Left half of a 440 mm model glider's body, with the whole fin. Datum: centre plane x = 0, y aft from the nose, z up from the belly; mm.

- Right half: meets it at x = 0, except round the fin's foot.
- Wing, passing through: y 135–216, z 27–35.
- Tailplane, passing through: y 339–382, 4.6 high, underside z 27 at y 370, 2.5° nose down.
- Elevator, the tailplane's rear part: hinged at y 370, z 27; swings 23° up and 22° down inside the tail.
- Motor plate at y 1.5, z 27, facing 3° right and 2° down: spigot Ø17 x 3.5, 5° taper, key 0.9 high on top. Below its axis, an inlet for air and the motor's wires, 8.6 wide, down to z 17.8.
- Speed controller, 36 x 20: on a shelf at z 17, from y 30.5.
- Servos, 16.4 x 8.6: one upright from y 137.8, floor z 42; one on its side from y 298.8, centred on z 28, floor x −1.5.
- Canopy seat z 34; bay 24 wide, y 26–114; magnet Ø3 x 2 at x 15.3, y 76.
- Pack stops at y 126 and 200; hatch below z 15, y 117–209, held by magnets Ø3 x 2 at x 0, y 122 and 204.
- Load: 2.5 N wing lift, belly landings.
- Light; 5,000 a year.

The body must be light and take belly landings, so it is steam-moulded foam with a 3.2 mm wall. Shelves and ledges stand on that wall where a servo, magnet or pack needs them. Behind y = 299 the tail stays solid, because the second servo's pocket and the tailplane slot leave little to hollow out.

The fin belongs wholly to this half. Split on the centre plane, its 3 mm trailing edge would become two 1.5 mm edges, too thin for the beads to fill. The seam therefore steps round the fin's foot at z = 28.5. The fin is 6 mm thick at its foot and 3.4 mm at the top.

Two tapered pegs, 4 mm in diameter and 4 mm long, stand on the joint face at y = 30.5 and 326 and line the halves up for gluing. The wing and tailplane slots are 0.1 mm tight all round at the centre plane and widen outward, so the foam grips the roots there while glue sets. Pockets and slots have draft to release from the mould; only the magnets' seats, 2 mm deep, and the air outlet are straight.

At the motor plate the nose is 27.2 mm wide and 28.3 mm high, centred on z = 27, because the beads need 3 mm. The loft swells about 0.5 mm past the rows of `HULL` there. A nose flush with the 21.4 mm plate, about 21 mm wide and 22 mm high, would leave the foam round the spigot's socket 2.2 mm thick at the sides, 1.6 mm over the key and 1.2 mm at the air inlet's lower corners. This one has about 5.1, 4.6 and 4.1 mm there; at 26 mm of height the corners would have barely 3 mm. A rim of foam about 3 to 3.5 mm wide stays bare round the plate. Along the canopy's edge the skin keeps to the canopy's line within about 0.2 mm, so the canopy stays as it is.

The right half's designer is asked for the same nose, with the first two rows of `HULL` as below. Otherwise the seam would have a step of about 3 mm at the plate.

The part in CadQuery (millimetres):

```python
"""Left fuselage."""

import math
import cadquery as cq

LEFT, RIGHT = 1, -1
DATUM = 27  # height of the thrust line and of the hinge lines
DRAFT = 1
# The first two rows leave the beads over 3 mm round the nose plate's spigot and the air inlet
HULL = [(-2, 13, 13.9, 40.1, 2.1), (10, 13.2, 12.2, 41.8, 2.3), (23, 15.3, 8, 46, 2.4), (47, 18.2, 3, 52, 2.5), (76, 19.5, 0, 55, 2.5),
        (105, 19.5, 0, 55.5, 2.5), (133, 18.2, 0, 55, 2.5), (155, 16.8, 1, 53, 2.5), (186, 15, 2, 49, 2.5), (221, 13, 4, 44, 2.4),
        (250, 11.7, 8, 41, 2.4), (282, 10, 11, 39.5, 2.4), (326, 8.5, 14, 39, 2.4), (350, 8.2, 15, 39, 2.4), (382, 7.7, 15.5, 39, 2.4),
        (394, 6.6, 17, 38.5, 2.3), (400, 4.8, 20, 37, 2.2), (403, 2, 25, 34, 2)]
FAIRING = [(335, 1.2, 38.5, 41, 2), (338, 4.6, 36, 45, 2), (344, 7, 34.5, 47.5, 2.1), (356, 7.8, 34, 48.5, 2.2), (380, 7.8, 34, 48.5, 2.2),
           (394, 7.2, 34.5, 48, 2.2), (400, 5.8, 36, 46.5, 2.1), (403.2, 3.4, 38, 44.5, 2)]  # at the foot of the fin
SEAM_LEAN = 2  # the two sides meet in a ridge at the seam
WALL = 3.2
PEGS = [(30.5, 12), (326, 21.5)]
PEG_D = 4
PEG_L = 4
OUTLET_Y, OUTLET_L, OUTLET_W = 268, 14, 4  # lets the cooling air out under the boom
FIN = [(33, 284, 401, 3), (39, 304, 404, 3), (43, 324, 406, 3), (49, 342, 409, 3), (58, 357, 413, 2.8), (72, 376, 419, 2.5),
       (83, 393, 424, 2.2), (89, 407, 427, 2), (92, 421, 428, 1.7)]
FIN_STEP_Z = 28.5  # behind the fin's nose the seam runs along the right side at this height
FIN_SECTION = [0, 0.5, 0.85, 1, 1]  # share of the thickness, at sixths of the chord's square root; then it tapers to the trailing edge
SEAT_Z = 34
SEAT_FRONT = [(7, 45), (11, 41.3), (17, 37), (23, 34.8), (30, SEAT_Z)]
SEAT_REAR = [(82, SEAT_Z), (96, 36), (106, 40.5), (114, 47.5), (119.5, 56), (121, 60)]
MAGNET_D, MAGNET_H, MAGNET_X, MAGNET_Y = 3, 2, 15.3, 76
BAY_FRONT, BAY_REAR, BAY_W, BAY_LIP, BAY_CORNER, SHELF_Z = 26, 114, 24, 29.5, 8, 17
BRIDGES = [(185, 36.5), (215, 33)]  # carry the elevator servo's lead over the wing
BATTERY_Y = 160
FRONT_STOP, REAR_STOP, LEDGE_L, LEDGE_T = 126, 200, 8, 5
HATCH_Z = 15
HATCH_SLOPE = 15
HATCH_FRONT, HATCH_REAR = FRONT_STOP - LEDGE_L - 1, REAR_STOP + LEDGE_L + 1
HATCH_MAGNETS = [FRONT_STOP - LEDGE_L / 2, REAR_STOP + LEDGE_L / 2]
FINGER_R, FINGER_DEEP = 10, 3  # notches by which the hatch is gripped; they mark the middle of the balanced pack
SPAN = 440
WING = [(0, 135, 216, 8, 0, 0), (20, 135.3, 215.9, 8, 0, 0), (40, 135.6, 215.7, 7.9, 0, 3.6), (60, 136, 215.5, 7.8, 0, 3.6), (120, 138, 214, 7.2, 0, 3.1),
        (147, 140, 213, 6.8, 0, 2.8), (162, 142, 212, 6.4, 0.8, 2.4), (175, 146, 212, 6, 2.5, 2), (186, 150, 213, 5.6, 5, 1.6), (195, 155, 215, 5.2, 7.8, 1.2),
        (204, 162, 216.5, 4.8, 11, 0.8), (210, 169, 217.5, 4.5, 13.5, 0.5), (215, 178, 218, 4.2, 15.8, 0.2), (218, 187, 218, 4, 17.2, 0),
        (SPAN / 2, 203, 217.5, 3.6, 18.2, 0)]
TAIL = [(0, 339, 382, 4.6, 0, 0), (28, 339.5, 381, 4.5, 0, 0), (44, 340.5, 380.5, 4.4, 0, 0), (56, 342.5, 379.5, 4.3, 0, 0), (64, 346, 379, 4.2, 0, 0),
        (72, 351, 379, 4, 0, 0), (77, 356, 379.5, 3.9, 0, 0), (81, 363, 380, 3.7, 0, 0), (83, 372, 379.5, 3.5, 0, 0)]
TAIL_SETTING = 2.5  # nose down, which trims the model at 10 m/s with the elevator neutral
AEROFOIL = [(-0.3, 0), (-0.15, 0.12), (0, 0.35), (0.15, 0.6), (0.3, 0.82), (0.45, 0.97), (0.6, 1), (0.75, 0.85), (0.9, 0.5), (1, 0.2)]
ARCH = [(0.09, 0), (0.2, 0.6), (0.38, 1), (0.58, 0.6), (0.76, 0)]  # share of the chord, share of the arch
TRAILING_EDGE = 3  # the thinnest wall that the beads fill
SLOT_GRIP = 0.1  # the slots are so much tighter all round than the roots
ELEVATOR_Y = 370
WINDOW = [(-6, -1), (2, -2.5), (15, -7.5), (15, 8.5), (3, 6.5), (-6, 5.5)]  # the elevator's room in the tail, from its hinge
SERVO_L = 16.4
SERVO_W = 8.6
SERVO_NOSE = 5.2
SERVO_DECK = 12.5
SERVO_CORNER = 1
AILERON_SERVO_Y, AILERON_SERVO_Z = 143, 42
ELEVATOR_SERVO_X, ELEVATOR_SERVO_Y, ELEVATOR_SERVO_Z = -1.5, 304, 28
NOSE_Y, RIGHT_THRUST = 1.5, 3
DOWN_THRUST = 2
PLATE_D = 21.4
SPIGOT_D = 17
SPIGOT_BORE = 14.4
SPIGOT_TAPER = 5
KEY_W = 2.6
KEY_H = 0.9
SOCKET_DEEP = 4.5
CHIN_W = 8.6
CHIN_FLOOR = 9.2
CHIN_L = 12
CHIN_CORNER = 0.8
ESC_L = 36
ESC_Y = 48.5
RX_WALL = 12.8
NOSE = cq.Location((0, NOSE_Y, DATUM), (0, 0, 1), -RIGHT_THRUST) * cq.Location((0, 0, 0), (1, 0, 0), 90 + DOWN_THRUST)
AILERON_SERVO = cq.Plane((0, AILERON_SERVO_Y, AILERON_SERVO_Z), (1, 0, 0), (0, 0, 1))
ELEVATOR_SERVO = cq.Plane((ELEVATOR_SERVO_X, ELEVATOR_SERVO_Y, ELEVATOR_SERVO_Z), (0, 0, -1), (1, 0, 0))
ELEVATOR_HINGE = cq.Location((0, ELEVATOR_Y, DATUM), (1, 0, 0), TAIL_SETTING)
TAILPLANE = ELEVATOR_HINGE * cq.Location((0, -ELEVATOR_Y, -DATUM))


def eased(rows, count):
    """Rows at even steps, on curves that pass through the given ones and never overshoot them."""
    steps = [math.dist(a[:4], b[:4]) for a, b in zip(rows, rows[1:])]
    rates = [[(v - u) / h for u, v in zip(a, b)] for a, b, h in zip(rows, rows[1:], steps)]
    slopes = [rates[0], *([2 * p * q / (p + q) if p * q > 0 else 0 for p, q in zip(a, b)] for a, b in zip(rates, rates[1:])), rates[-1]]
    out = []
    for i in range(count):
        s, k = i * sum(steps) / (count - 1), 0
        while k < len(steps) - 1 and s > steps[k]:
            s, k = s - steps[k], k + 1
        t, h = s / steps[k], steps[k]
        out.append([(1 + 2 * t) * (1 - t) ** 2 * a + t * (1 - t) ** 2 * h * p + t * t * (3 - 2 * t) * b + t * t * (t - 1) * h * q
                    for a, b, p, q in zip(rows[k], rows[k + 1], slopes[k], slopes[k + 1])])
    return out


def on_hoop(y, half, low, high, full, step, lean):
    """A point of the superellipse, so many tenths of the way from the back to the belly."""
    across, up = math.sin(step * math.pi / 10), math.cos(step * math.pi / 10)
    size = (abs(across) ** full + abs(up) ** full) ** (1 / full)
    x = half * across / size
    return cq.Vector(x, y, (low + high) / 2 + ((high - low) / 2 - lean * abs(x)) * up / size)


def half_hoop(side, *row):
    """One side's section across the fuselage."""
    lean, pace = math.tan(math.radians(SEAM_LEAN)), row[1] * math.pi / 10
    points = [on_hoop(*row, side * k, lean) for k in range(11)]
    ends = [cq.Vector(side * pace, 0, -lean * pace), cq.Vector(-side * pace, 0, -lean * pace)]
    flank = cq.Edge.makeSpline(points, tangents=ends, parameters=list(range(11)), scale=False)
    return cq.Wire.assembleEdges([flank, cq.Edge.makeLine(points[-1], points[0])])


def inset(y, half, low, high, full, by=WALL, wider=0):
    return y, half - by + wider, low + by, high - by, full


def fin_section(z, lead, trail, half):
    halves = [*(half * share for share in FIN_SECTION), 0.6 * half + 0.2 * TRAILING_EDGE, TRAILING_EDGE / 2]
    last = len(halves) - 1
    points = [cq.Vector(math.copysign(halves[abs(k)], k), lead + (trail - lead) * (k / last) ** 2, z) for k in range(-last, last + 1)]
    skin = cq.Edge.makeSpline(points, parameters=list(range(len(points))))
    return cq.Wire.assembleEdges([skin, cq.Edge.makeLine(points[-1], points[0])])


def aerofoil(x, lead, trail, thick, rise, arch, grown=0):
    lead, chord, thick, base = lead - grown, trail - lead + 2 * grown, thick + 2 * grown, DATUM + rise - grown
    blunt = TRAILING_EDGE + 2 * grown - AEROFOIL[-1][1] * thick
    points = [cq.Vector(x, lead + chord * s * s, base + thick * h + blunt * max(s - 0.5, 0) ** 2 * 4) for s, h in AEROFOIL]
    ends = [cq.Vector(0, 2 * AEROFOIL[0][0] * chord, 0), cq.Vector(0, 2 * chord, 4 * blunt - 3.2 * thick)]
    heel = cq.Vector(x, lead + chord, base)
    skin = cq.Edge.makeSpline(points, tangents=ends, parameters=[s for s, _ in AEROFOIL], scale=False)
    below = [cq.Vector(x, lead + chord * share, base + arch * h) for share, h in reversed(ARCH)]
    underside = cq.Edge.makeSpline(below, tangents=[cq.Vector(0, -chord, 0)] * 2, parameters=[-share for share, _ in reversed(ARCH)], scale=False)
    return cq.Wire.assembleEdges([skin, cq.Edge.makeLine(points[-1], heel), cq.Edge.makeLine(heel, below[0]), underside])


HULL_ROWS = eased(HULL, 56)


def hull_side(side):
    hull, fairing = (cq.Solid.makeLoft([half_hoop(side, *row) for row in rows]) for rows in (HULL_ROWS, eased(FAIRING, 22)))
    return cq.Workplane(obj=hull).union(fairing)


def root_slot(root, reach=24):
    """The through slot for a root section, drafted from the centre plane to both sides."""
    flare = reach * math.tan(math.radians(DRAFT / 2))
    return cq.Solid.makeLoft([aerofoil(x, *root[1:], grown=flare * bool(x) - SLOT_GRIP) for x in (-reach, 0, reach)], True)


def seat(below=0, half=30, top=110):
    """All that lies above the canopy's seat, or above a face so far below it."""
    side_view = cq.Workplane("YZ", origin=(-half, 0, 0))
    front = SEAT_FRONT[0][0]
    line = (
        side_view.spline(SEAT_FRONT, tangents=[(1, -1), (1, 0)])
        .lineTo(*SEAT_REAR[0])
        .spline(SEAT_REAR[1:], tangents=[(1, 0), (1, 3)], includeCurrent=True)
    )
    if below:
        wire = line.wire().val()
        points = []
        for k in range(31):
            at, along = wire.positionAt(k / 30), wire.tangentAt(k / 30)
            points.append((at.y + below * along.z, at.z - below * along.y))
        front = points[0][0]
        line = cq.Workplane("YZ", origin=(-half, 0, 0)).spline(points)
    return line.vLineTo(top).hLineTo(front).close().extrude(2 * half)


def bay_outline(z):
    """The bay's opening at that height: round in front, nearly square behind."""
    grown = (z - BAY_LIP) * math.tan(math.radians(DRAFT))
    return (
        cq.Sketch()
        .rect(BAY_W + 2 * grown, BAY_REAR - BAY_FRONT + 2 * grown)
        .vertices("<Y").fillet(BAY_CORNER + grown)
        .reset()
        .vertices(">Y").fillet(3 + grown)
        .reset()
        .moved(cq.Location((0, (BAY_FRONT + BAY_REAR) / 2, z)))
    )


def pocket(plane, y0, y1, width, corner, height, draft=DRAFT):
    """A drafted pocket whose floor lies on the plane, from y0 to y1."""
    outlines = []
    for z in (0, height):
        grown = z * math.tan(math.radians(draft))
        outline = cq.Sketch().rect(width + 2 * grown, y1 - y0 + 2 * grown).vertices().fillet(corner + grown).reset()
        outlines.append(outline.moved(cq.Location((0, (y0 + y1) / 2, z))))
    return cq.Workplane(plane).placeSketch(*outlines).loft()


def servo_pocket(place, height):
    return pocket(place, -SERVO_NOSE + SLOT_GRIP, SERVO_L - SERVO_NOSE - SLOT_GRIP, SERVO_W - 2 * SLOT_GRIP, SERVO_CORNER, height)


def bay_core():
    opening = cq.Workplane().placeSketch(bay_outline(BAY_LIP), bay_outline(BAY_LIP + 60)).loft()
    magnet = cq.Workplane(origin=(MAGNET_X, MAGNET_Y, SEAT_Z - MAGNET_H)).circle(MAGNET_D / 2).extrude(2 * MAGNET_H)
    return seat().union(opening).union(magnet)


def rib(x, y0, y1, z0, z1):
    """A drafted block that stands from the shell's wall to x from the centre plane."""
    grown = BAY_W * math.tan(math.radians(DRAFT))
    return (
        cq.Workplane("YZ", origin=(x, (y0 + y1) / 2, (z0 + z1) / 2))
        .rect(y1 - y0, z1 - z0)
        .workplane(offset=BAY_W)
        .rect(y1 - y0 + 2 * grown, z1 - z0 + 2 * grown)
        .loft()
    )


def pegs(length):
    """They stand on the left shell and point to the right."""
    tip = PEG_D / 2 - length * math.tan(math.radians(2 * DRAFT))
    return [cq.Solid.makeCone(PEG_D / 2, tip, length, cq.Vector(0, *at), cq.Vector(RIGHT, 0, 0)) for at in PEGS]


def hull_inside(past=0.2):
    """The left side of the room in pod and boom; it reaches a little past the centre plane."""
    rows = [inset(*row, wider=past) for row in HULL_ROWS if row[0] < ELEVATOR_SERVO_Y + 10]
    return cq.Workplane(obj=cq.Solid.makeLoft([half_hoop(LEFT, *row) for row in rows])).translate((-past, 0, 0))


def shell_room():
    """The shell's inside, less its deck, shelves, ledges, bridges and bosses."""
    rear, (peg_y, _) = ELEVATOR_SERVO_Y - SERVO_NOSE + 0.5, PEGS[0]
    servo_front = AILERON_SERVO_Y - SERVO_NOSE
    room = hull_inside().intersect(rib(-1, NOSE_Y + SOCKET_DEEP + WALL / 2, rear, -1, 60)).cut(seat(WALL))
    for x, *span in [(-1, peg_y - PEG_D / 2 - WALL, peg_y + PEG_D / 2 + WALL, 0, SHELF_Z - 1),  # the front peg's boss
                     (-1, BAY_FRONT - 2, ESC_Y + ESC_L / 2 - 1, SHELF_Z - WALL, SHELF_Z),  # the controller's shelf
                     (RX_WALL, MAGNET_Y - 4.5, MAGNET_Y + 4.5, SEAT_Z - MAGNET_H - WALL, SEAT_Z),  # the magnet's boss
                     (-1, BAY_REAR - 2, BAY_REAR + WALL + 1, AILERON_SERVO_Z - 1, 60),  # the lip behind the opening
                     (-1, servo_front - 2, servo_front + SERVO_L + 2, AILERON_SERVO_Z - WALL, AILERON_SERVO_Z + 1),  # the servo's shelf
                     *[(-1, y - LEDGE_L / 2, y + LEDGE_L / 2, HATCH_Z - 1, HATCH_Z + LEDGE_T) for y in HATCH_MAGNETS],  # the pack's stops
                     *[(-1, y - WALL / 2, y + WALL / 2, z, z + WALL) for y, z in BRIDGES],
                     (-1, FIN[0][1] - WALL - 1, rear + 1, FIN_STEP_Z + 1, 60)]:  # under the fin's foot
        room = room.cut(rib(x, *span))
    outlet = cq.Workplane(origin=(0, OUTLET_Y, 0)).box(OUTLET_W, OUTLET_L, DATUM, centered=(True, True, False))
    return room.union(outlet)


def hatch_notch(deep=30):
    """The hatch's place in the belly, seen from the side; its ends slope, and it is drafted to both sides."""
    slope = math.radians(HATCH_SLOPE)
    run = deep * math.tan(slope)
    sections = []
    for x in (-deep, 0, deep):
        grown = abs(x) * math.tan(math.radians(DRAFT))
        front, rear = HATCH_FRONT - grown / math.cos(slope), HATCH_REAR + grown / math.cos(slope)
        lean = grown * math.tan(slope)
        corners = [(front - run, HATCH_Z - deep), (rear + run, HATCH_Z - deep), (rear - lean, HATCH_Z + grown), (front + lean, HATCH_Z + grown)]
        sections.append(cq.Wire.makePolygon([cq.Vector(x, y, z) for y, z in corners], close=True))
    return cq.Solid.makeLoft(sections, True)


def belly_opening():
    centre = BATTERY_Y, HATCH_Z + FINGER_DEEP - FINGER_R
    finger = cq.Solid.makeLoft([cq.Wire.makeCircle(FINGER_R + abs(x) * math.tan(math.radians(DRAFT)), cq.Vector(x, *centre), cq.Vector(1, 0, 0))
                                for x in (-BAY_W, 0, BAY_W)], True)
    return cq.Workplane(obj=finger).union(hatch_notch())


def hatch_magnet_seats():
    """In the ledges."""
    return (
        cq.Workplane(origin=(0, 0, HATCH_Z + MAGNET_H))
        .pushPoints([(0, y) for y in HATCH_MAGNETS])
        .circle(MAGNET_D / 2)
        .extrude(-(MAGNET_H + 0.5))
    )


def spigot(length):
    """The nose plate's keyed spigot, pointing aft from the nose."""
    shrunk = length * math.tan(math.radians(SPIGOT_TAPER))
    cone = cq.Solid.makeCone(SPIGOT_D / 2 - shrunk, SPIGOT_D / 2, length, cq.Vector(0, 0, -length), cq.Vector(0, 0, 1))
    key = (
        cq.Workplane(origin=(0, SPIGOT_D / 2 + KEY_H - 2, 0))
        .rect(KEY_W, 4)
        .workplane(offset=-length)
        .rect(KEY_W - 2 * shrunk, 4 - 2 * shrunk)
        .loft()
    )
    return cq.Workplane(obj=cone).union(key)


def nose_core():
    up, bore_l = cq.Vector(0, 0, 1), SOCKET_DEEP + WALL
    plate = cq.Solid.makeCone(PLATE_D * 0.7, PLATE_D, 30, cq.Vector(0, 0, 0), up)
    bore = cq.Solid.makeCone(SPIGOT_BORE / 2 - 0.2, SPIGOT_BORE / 2, bore_l, cq.Vector(0, 0, -bore_l), up)  # lets air, wires and a hex key through
    core = cq.Workplane(obj=plate).union(spigot(SOCKET_DEEP)).union(bore)
    chin = pocket(cq.Plane((0, CHIN_L, 0), (1, 0, 0), (0, -1, 0)), DATUM - CHIN_FLOOR, DATUM - 2, CHIN_W, CHIN_CORNER, CHIN_L + 1, DRAFT / 2)
    return cq.Workplane(obj=core.val().moved(NOSE)).union(chin)


def tail_window(reach=12):
    window = cq.Face.makeFromWires(cq.Wire.makePolygon([cq.Vector(0, y, z) for y, z in WINDOW], close=True))
    outline = window.fillet2D(1.5, window.Vertices()).outerWire()
    grown = outline.offset2D(reach * math.tan(math.radians(DRAFT)), "intersection")[0].translate(cq.Vector(reach, 0, 0))
    room = cq.Workplane(obj=cq.Solid.makeLoft([outline, grown])).mirror("YZ", union=True)
    return cq.Workplane(obj=room.val().moved(ELEVATOR_HINGE))


def fin_step():
    """The seam steps round the fin, which belongs to the left shell."""
    return rib(-BAY_W / 2, FIN[0][1] - 1, FIN[-1][2] + 2, FIN_STEP_Z, FIN[-1][0] + 2)


def shell_outside():
    """The left side of pod and boom with its slots, still solid."""
    fin = cq.Solid.makeLoft([fin_section(*row) for row in eased(FIN, 18)])
    body = hull_side(LEFT).union(hull_side(RIGHT).intersect(fin_step())).union(fin)
    for slot in (root_slot(WING[0]), root_slot(TAIL[0]).moved(TAILPLANE), tail_window(), belly_opening()):
        body = body.cut(slot)
    return body


def side_cores():
    return nose_core(), bay_core(), servo_pocket(AILERON_SERVO, FIN[-1][0])


shell = shell_outside()
for room in (shell_room(), servo_pocket(ELEVATOR_SERVO, SERVO_DECK), *side_cores(), hatch_magnet_seats()):
    shell = shell.cut(room)
for peg in pegs(PEG_L):
    shell = shell.union(peg)

result = shell
```
